Behind its trunk a walking robot has a bare spine that carries the rear legs, with cables along both sides; it needs covering above and below against sand. From the rear legs' common axis (x forward, z up) the spine is 15 mm wide and 40 high, ends at x = -20 and runs forward into the trunk's cover at x = 101, with M3 threads in its top and bottom at x = 46 and 86. Sensors of 60 mm diameter sit on the axis from y = ±7.5 to ±21.5, followed by leg mounts 74 mm across, and the cables reach out to y = ±15. No load acts but knocks, and the robots built in a year need four half covers.

The spine is symmetrical about the legs' axis, and its threads are too, so I split the cover at that height and use the same piece above and below. One print file and one spare serve both.

It is printed in PETG with a 2 mm wall and painted; for so few, tooling would cost far more than the parts. Near the trunk it is 104 mm wide to meet the trunk's cover, then it narrows to 41 mm. That leaves room for the cables inside and 1 mm to the leg mounts outside. The front wall is open over 56 mm, where spine and cables come through.

Half of a 62 mm opening on each side clears the sensors by 1 mm, so the cover doesn't touch what they measure. Two 11 mm bosses stand on the spine. Their counterbores end 6 mm above it, which brings the screw heads below the skin and lets short M3 screws hold the piece.

The model, in FreeCAD:

```python
"""Tail shell. The same piece above and below the rear spine; its origin lies at the height of the rear legs' tilt axis, 266 mm ahead of it."""

import math
import FreeCAD as App
import Part
from FreeCAD import Vector

STATIONS = {"rear": (-266, 168, -38)}  # where tilt and swing axes cross
CLEAR = {3: 3.4}
SENSOR_D = 60
TAIL_SCREWS = [-180, -220]
NECK_HALF = 20  # half the height of the rear spine behind the trunk
SKIN, SEAM, SHELL_HOLE = 2, 0.2, SENSOR_D + 2
TAIL_LUMPS = [[(-166, 52, 18), (-166, 34, 38), (-226, 20.5, 22), (-226, 12, 34), (-200, 10, 35)],  # heights from the rear tilt axis, mirrored below it
              [(-200, 20.5, 26), (-200, 12, 34), (-284, 20.5, 26), (-282, 12, 34), (-304, 12, 14), (-300, 20.5, 12)]]


def block(xs, ys, zs):
    return Part.makeBox(*(abs(b - a) for a, b in (xs, ys, zs)), Vector(min(xs), min(ys), min(zs)))


def both(half):
    return -half, half


def hull_facets(corners):
    """The corners and the outward normal of each facet of the convex hull."""
    points = [Vector(*c) for c in corners]
    facets = {}
    for a in points:
        for b in points:
            for c in points:
                normal = (b - a).cross(c - a)
                if normal.Length < 1e-6:
                    continue
                normal.normalize()
                if all((p - a).dot(normal) < 1e-6 for p in points):
                    on_facet = tuple(i for i, p in enumerate(points) if (p - a).dot(normal) > -1e-6)
                    facets[on_facet] = normal
    return [([points[i] for i in on_facet], normal) for on_facet, normal in facets.items()]


def facet_face(points, normal):
    centre = Vector()
    for p in points:
        centre = centre + p
    centre = centre * (1 / len(points))
    u = points[0] - centre
    v = normal.cross(u)
    ring = sorted(points, key=lambda p: math.atan2((p - centre).dot(v), (p - centre).dot(u)))
    return Part.Face(Part.makePolygon(ring + [ring[0]]))


def lump(corners, wall=0.0):
    """A faceted solid through its corners, or the room that lies a wall's thickness inside it."""
    facets = hull_facets(corners)
    solid = Part.Solid(Part.Shell([facet_face(points, normal) for points, normal in facets]))
    for points, normal in facets if wall else []:
        solid = solid.cut(Part.makeCylinder(400, 100, points[0] - normal * wall, normal))
    return solid


def two_sided(corners):
    return corners + [(x, -y, z) for x, y, z in corners]


SKINS = {
    "tail": [two_sided(c + [(x, y, -z) for x, y, z in c]) for c in TAIL_LUMPS],
}


def skin(name, wall=0.0):
    first, *others = [lump(corners, wall) for corners in SKINS[name]]
    return first.multiFuse(others).removeSplitter()


def bosses(shell, name, places, length, seat, d=11, hole=CLEAR[3], head=6.5):
    """Screw bosses that grow from places on the frame out to the skin, counterbored down to the seat."""
    room = skin(name, SKIN / 2)
    columns = [Part.makeCylinder(d / 2, length, p).common(room) for p in places]
    shell = shell.multiFuse(columns).removeSplitter()
    for p in places:
        shell = shell.cut(Part.makeCylinder(hole / 2, length, p))
        shell = shell.cut(Part.makeCylinder(head / 2, length - seat, p + Vector(0, 0, seat)))
    return shell


def leg_holes(x, z, reach):
    return Part.makeCylinder(SHELL_HOLE / 2, 2 * reach, Vector(x, -reach, z), Vector(0, 1, 0))


def half_of(z, side):
    return block(both(600), both(200), (z + side * SEAM / 2, z + side * 200))


SHELL_GRIP = 6

shell = skin("tail").cut(skin("tail", SKIN))
shell = shell.common(half_of(0, 1))
shell = shell.cut(block((TAIL_LUMPS[0][0][0] - 3, TAIL_LUMPS[0][0][0]), both(28), (0, 34)))
shell = shell.cut(leg_holes(STATIONS["rear"][0], 0, 40))
shell = bosses(shell, "tail", [Vector(x, 0, NECK_HALF) for x in TAIL_SCREWS], 30, SHELL_GRIP)

result = shell.removeSplitter()
Part.show(result)
```
